Behind a floor robot's smoked front window, one frame carries the cameras and a lit display, and ties the upper shell to the tank tray. Heights are from the tray's top, widths from the centre line, depths from the cameras' mounting plane. The tray has M5 threads at ±100, 14 in front. The shell's underside is 394.5 up, with M4 screws at ±110, 14 behind; two lid catches pull up there with 20 N each. Four cameras, each on two M3 screws 36 apart, sit at height 357 and 309 in the middle and 342 at ±91; their plugs enter from behind. Two drop sensors sit at ±100, height 312, each on two M3 screws 14 apart, in a line turned 8° so that the outer screw is the higher. The display board stands 6 in front, on M3 points at ±130, heights 124 and 274, with sockets on its back. The window's M4 points are at ±126, heights 89 and 363. Leads pass back between heights 20 and 70. A tank stands 11 behind the plane, up to height 382. Yearly need: 1,000.

Cameras, drop sensors and display all fix to one plane, so I make one wall of 2 mm 304 sheet. The foot folds forward onto the tray and the head folds back under the shell, over the tank's top. The wall's back leaves 9 mm to the tank. The catches' 40 N is little for a sheet 276 mm wide; it narrows to 240 mm at the head.

Laser cutting puts all the fixing points in one blank, so the cameras keep their places to each other. Each camera has a 16 × 28 mm slot behind it for its plug. A 216 × 160 mm window clears the sockets on the display's back, and a lower one of 216 × 58 mm lets the leads through.

Nobody can hold a nut behind the wall once the tank is in. The window and shell points therefore get 5.4 mm seats for pressed-in M4 nuts, and the display 4.2 mm seats for standoffs. Black powder coat hides the frame behind the smoked window.

The part in CadQuery (millimetres):

```python
"""Face frame, placed as in the robot: x = 0 is the centre line, z = 329 the tray's top and y = -347 the cameras' mounting plane; the front is toward -y."""

import math
import cadquery as cq

WALL = 3.5  # the upper shell's thickness
TOP_Z = 727
FRAME_Y, FRAME_T, FRAME_HALF = -347, 2, 138  # the steel frame behind the window
DOTS_Z = 528
CAMERA_Z = (686, 638)
OVAL_AT = (91, 671)
SHEET = 3
TRAY_Z = 326
TRAY_TOP = TRAY_Z + SHEET
CLEARANCE = {3: 3.4, 4: 4.5, 5: 5.5, 6: 6.6, 8: 9}
CLINCH_HOLE, STANDOFF_HOLE = {4: 5.4, 5: 6.4, 6: 8.7}, {3: 4.2, 4: 7.1}  # for self-clinching nuts and standoffs


def pairs(*points):
    return [(side * x, y) for x, y in points for side in (-1, 1)]


def upright():
    """A workplane 1 mm behind the frame's upright sheet, with axes x, z and its normal toward the front."""
    return cq.Workplane("XZ", origin=(0, FRAME_Y + FRAME_T + 1, 0))


def openings(points, width, height, r):
    """Cutters through the upright sheet, with rounded corners."""
    return upright().pushPoints(points).rect(width, height).extrude(FRAME_T + 2).edges("|Y").fillet(r)


def holes(points, d):
    return upright().pushPoints(points).circle(d / 2).extrude(FRAME_T + 2)


FRAME_SCREWS = pairs((100, -361))
SHELL_SCREWS = pairs((110, -333))
WINDOW_SCREWS = pairs((126, 692), (126, 418))
MATRIX_HOLES = (130, 75)
MATRIX_SCREWS = pairs(*[(MATRIX_HOLES[0], DOTS_Z + dz * MATRIX_HOLES[1]) for dz in (-1, 1)])
CAMERA_AT = [(0, z) for z in CAMERA_Z]
OVAL_CAMERA_AT = pairs(OVAL_AT)
CAMERA_HOLES = 36
CAMERA_SCREWS = [(x + s * CAMERA_HOLES / 2, z) for x, z in CAMERA_AT + OVAL_CAMERA_AT for s in (-1, 1)]
FLOOR_SENSOR_TOE = math.radians(8)
FLOOR_SENSOR_HOLES = (-7, 7)
FLOOR_SENSOR_SCREWS = [
    (s * 100 + x * math.cos(FLOOR_SENSOR_TOE), 641 + s * x * math.sin(FLOOR_SENSOR_TOE))
    for s in (-1, 1)
    for x in FLOOR_SENSOR_HOLES
]

foot, top = TRAY_TOP + FRAME_T, TOP_Z - WALL
inner = FRAME_T  # bend radii
outer = inner + FRAME_T

# the folded sheet
frame = (
    cq.Workplane("YZ")
    .moveTo(-372, foot)
    .lineTo(FRAME_Y - inner, foot)
    .tangentArcPoint((inner, inner))
    .lineTo(FRAME_Y, top - outer)
    .tangentArcPoint((outer, outer))
    .lineTo(-322, top)
    .lineTo(-322, top - FRAME_T)
    .lineTo(FRAME_Y + outer, top - FRAME_T)
    .tangentArcPoint((-inner, -inner))
    .lineTo(FRAME_Y + FRAME_T, foot + inner)
    .tangentArcPoint((-outer, -outer))
    .lineTo(-372, foot - FRAME_T)
    .close()
    .extrude(FRAME_HALF, both=True)
)

# its outline from the front, narrower at the top
half = [(FRAME_HALF, TRAY_Z), (FRAME_HALF, 700), (120, 712), (120, TOP_Z)]
outline = (
    cq.Workplane("XZ", origin=(0, -320, 0))
    .polyline(half + [(-x, z) for x, z in reversed(half)])
    .close()
    .extrude(60)
    .edges("|Y")
    .filter(lambda e: 699 < e.Center().z < 713)
    .fillet(4)
)
frame = frame.intersect(outline)

# windows
frame = frame.cut(openings([(0, 520)], 216, 160, 12))
frame = frame.cut(openings([(0, 375)], 216, 58, 12))
# for the angled plugs
frame = frame.cut(openings([(x, z - 8) for x, z in CAMERA_AT + OVAL_CAMERA_AT], 16, 28, 2))

# screw holes
frame = frame.cut(holes(CAMERA_SCREWS + FLOOR_SENSOR_SCREWS, CLEARANCE[3]))
frame = frame.cut(
    cq.Workplane("XY", origin=(0, 0, foot - 3)).pushPoints(FRAME_SCREWS).circle(CLEARANCE[5] / 2).extrude(4)
)
frame = frame.cut(
    cq.Workplane("XY", origin=(0, 0, top - 3)).pushPoints(SHELL_SCREWS).circle(CLINCH_HOLE[4] / 2).extrude(4)
)
frame = frame.cut(holes(WINDOW_SCREWS, CLINCH_HOLE[4]))
frame = frame.cut(holes(MATRIX_SCREWS, STANDOFF_HOLE[3]))

result = frame
```
